We need the cover that closes the top of a pipette's handle round its plunger. Sizes are in mm. Heights start at the calibration screw's top face (Ø12.8), and y runs rearward from the plunger axis.

- Handle seat: 16.6 wide in front, 33 at y 4, 21.2 at its rear end, y 30.5. It arches through heights −0.5 (y −14), 2.3 (y 0), 3.5 (y 17) and −3.3 (rear end).
- Pivot: Ø2 pin at y 9.7, height −7.8. It passes a 2.8 frame lug and lever eyes 7.6 apart.
- Drag ring on the screw: cord 1, outside Ø14.8, from −3.3 to −2.3. The cap goes on over it and must squeeze it 15%.
- Lever fork: top at −5.8.
- Plunger button, fully pressed: underside at 3.2, rising to 4.4 at Ø19.2.

Service staff turn the screw with a key from above and read twentieths of a turn. It turns once either way from the position given here, which moves it 0.8 up or down. The lever rests against the front edge with about 2 N. Expect ethanol and 121 °C steam. 60,000 a year.

The cap closes the handle, but it also has to grip the drag ring, show the calibration and let the button down.

It is injection moulded in PP-GF30, which suits ethanol and steam. The 1.7 mm plate follows the arched seat, with 0.1 mm of play round its edge.

A dish surrounds the plunger. Without it the pressed button would strike the plate, whose top is at 4 mm on the axis while the button comes down to 3.2 mm. The dish's floor is level with the screw, so the key reaches it, and 20 marks stand round the 13 mm hole.

Under the floor a collar of 14.5 mm bore squeezes the ring by 0.15 mm a side. Its mouth opens to about 15.4 mm, wider than the free ring, so the ring enters without being cut.

Two lugs stand in the gaps between frame lug and lever eyes. The pivot pin passes through them and holds the cap, so it needs no screws.

CAD program (build123d, mm):

```python
"""Top cap.

Heights (_Z) are above the point of the pipette's tip. The calibration screw's top face, the brief's zero, is at 238.8 (DISH_Z).
"""

from functools import cache
from math import cos, radians, sin, tan
from build123d import *

BASE = (Align.CENTER, Align.CENTER, Align.MIN)
DRAFT = 0.6
PLAY = 0.1
FOOT_Z = 142
SEAT_Z = 240.3
TOP_Z = 242
FRONT_R = 13
FRONT_LEAN = 0.01
RIM_ROWS = [  # level, front, half width, back: over the rim and inward
    (241.2, 13.7, 18.4, 44.6), (241.5, 13, 17.6, 43.6), (241.6, 12.2, 16.6, 42), (241.7, 11.5, 15.6, 39.5), (241.9, 11, 14.6, 36.5),
    (242.3, 10.5, 13.6, 33), (243, 10, 12.6, 29), (244, 9.5, 11.6, 25), (245.5, 9, 10.6, 21), (247.5, 8.5, 9.6, 16.5)]
HOOK_Y, HOOK_Z, HOOK_R, HOOK_RISE, BROW_DROP = 17, 223.5, 18, 2, 2  # the top climbs from the brow to the hook
STRIP_TOP_W = 16.6
CAP_EDGE = [(STRIP_TOP_W / 2, -9.4), (13.4, -5.4), (16.5, 4), (15.6, 15), (13.2, 25), (10.6, 30.5)]
DISH_R, DISH_Z, DISH_DEEP, CAP_HOLE_D = 14, 238.8, 5.4, 13
LUG_W = 2.8
CAL_TICKS = 20
DRAG_BORE = 14.5
MOUTH_Z, MOUTH_L, MOUTH_ANGLE, MOUTH_ROUND = 234, 1, 18, 0.2  # the cap's lead-in for the drag ring, to ISO 3601-2
PIVOT_Y = 9.7
PIVOT_Z = 231
PIN_L = 18
LUG_EYE_D = 2.05
NECK_Z = 234.5
BROW_Z = SEAT_Z - BROW_DROP


def both(x, y=0, z=0):
    return Locations((x, y, z), (-x, y, z))


def post(d, z0, z1, mode=Mode.ADD, draft=DRAFT):
    """A round of diameter d at z0 that narrows toward z1."""
    radii = (d / 2, d / 2 - abs(z1 - z0) * tan(radians(draft)))[::1 if z1 > z0 else -1]
    with Locations((0, 0, min(z0, z1))):
        if draft:
            Cone(*radii, abs(z1 - z0), align=BASE, mode=mode)
        else:
            Cylinder(d / 2, abs(z1 - z0), align=BASE, mode=mode)


def block(width, y0, y1, z0, z1, mode=Mode.ADD):
    with Locations((0, (y0 + y1) / 2, z0)):
        Box(width, abs(y1 - y0), z1 - z0, align=BASE, mode=mode)


def front_r(z):
    return FRONT_R + FRONT_LEAN * (z - FOOT_Z)


def arched(x, y, z):
    """Arches the handle's top: it drops toward the brow, and what reaches behind HOOK_Y bends down into the finger hook."""
    r, bend = z - HOOK_Z, max(0, y - HOOK_Y) / HOOK_R
    rise = HOOK_RISE - (HOOK_RISE + BROW_DROP) * (max(0, HOOK_Y - y) / (HOOK_Y + front_r(TOP_Z))) ** 2
    share = max(0, min(1, r / 12, (RIM_ROWS[-1][0] - z) / 5))
    return x, min(y, HOOK_Y) + r * sin(bend), HOOK_Z + r * cos(bend) + share * rise


@cache
def over_hook(z):
    """All that lies above a level which bends down with the hook."""
    arch = [arched(0, y, z)[1:] for y in range(-19, 42, 6)]
    with BuildPart() as above:
        with BuildSketch(Plane.YZ):
            with BuildLine():
                Spline(*arch)
                Polyline(arch[-1], (50, arch[-1][1]), (50, 260), (arch[0][0], 260), arch[0])
            make_face()
        extrude(amount=30, both=True)
    return above.part


@cache
def cap_prism(more=0):
    edge = [(x + more, y) for x, y in CAP_EDGE[:-1]] + [(CAP_EDGE[-1][0] + more, CAP_EDGE[-1][1] + more)]
    with BuildPart() as prism:
        with BuildSketch(Plane.XY.offset(HOOK_Z + 2)):
            with BuildLine():
                Polyline((0, -16), (edge[0][0], -16), edge[0])
                Spline(*edge)
                Line(edge[-1], (0, edge[-1][1]))
                mirror(about=Plane.YZ)
            make_face()
        extrude(amount=30)
    return prism.part


def dish(more=0):
    """The bowl round the stem, or its underside `more` further out."""
    foot, lip = (CAP_HOLE_D / 2 + 0.8 + more / 3, DISH_Z - more), (DISH_R + more * 0.8, DISH_Z + DISH_DEEP - more * 0.6)
    with BuildPart() as bowl:
        with BuildSketch(Plane.XZ):
            with BuildLine():
                Polyline(lip, (lip[0], TOP_Z + 5), (0, TOP_Z + 5), (0, foot[1]), foot)
                RadiusArc(foot, lip, -16 - more)
            make_face()
        revolve(axis=Axis.Z)
    return bowl.part


with BuildPart() as ahead:
    block(30, -20, CAP_EDGE[0][1] - 1, HOOK_Z, 260)
    post(2 * front_r(BROW_Z), HOOK_Z, 260, Mode.SUBTRACT, 0)
with BuildPart() as collar:  # round the drag ring, which enters over a rounded lead-in
    post(DRAG_BORE + 2, DISH_Z, MOUTH_Z)
    post(DRAG_BORE, DISH_Z - 1.4, MOUTH_Z, Mode.SUBTRACT, 0)
    post(DRAG_BORE + 2 * MOUTH_L * tan(radians(MOUTH_ANGLE)), MOUTH_Z, MOUTH_Z + MOUTH_L, Mode.SUBTRACT, MOUTH_ANGLE)
    fillet(collar.faces().filter_by(GeomType.CONE).sort_by(SortBy.AREA)[0].edges().filter_by(GeomType.CIRCLE), MOUTH_ROUND)
with BuildPart() as cap:
    add(cap_prism(-PLAY) & over_hook(SEAT_Z))
    add(ahead.part, mode=Mode.SUBTRACT)
    add(dish(1.4) - over_hook(SEAT_Z + 0.5))
    with BuildSketch(Plane.XY.offset(TOP_Z)), both(LUG_W / 2 + 1.2, PIVOT_Y):  # lugs on the pivot pin
        Rectangle(2.2, 4.4)
    extrude(amount=PIVOT_Z - 2.6 - TOP_Z, taper=DRAFT)
    add(collar.part)
    add(over_hook(TOP_Z), mode=Mode.SUBTRACT)
    add(dish(), mode=Mode.SUBTRACT)
    post(CAP_HOLE_D, NECK_Z, TOP_Z, Mode.SUBTRACT, 0)
    with Locations((0, 0, DISH_Z - 0.2)), PolarLocations(CAP_HOLE_D / 2, CAL_TICKS, 90):  # calibration scale
        Box(1.4, 0.4, 2, align=BASE, mode=Mode.SUBTRACT)
    block(0.6, 0, CAP_HOLE_D / 2 + 1.6, DISH_Z - 0.2, TOP_Z, Mode.SUBTRACT)  # its zero
    with Locations((0, PIVOT_Y, PIVOT_Z)):
        Cylinder(LUG_EYE_D / 2, PIN_L, rotation=(0, 90, 0), mode=Mode.SUBTRACT)

result = cap.part
```
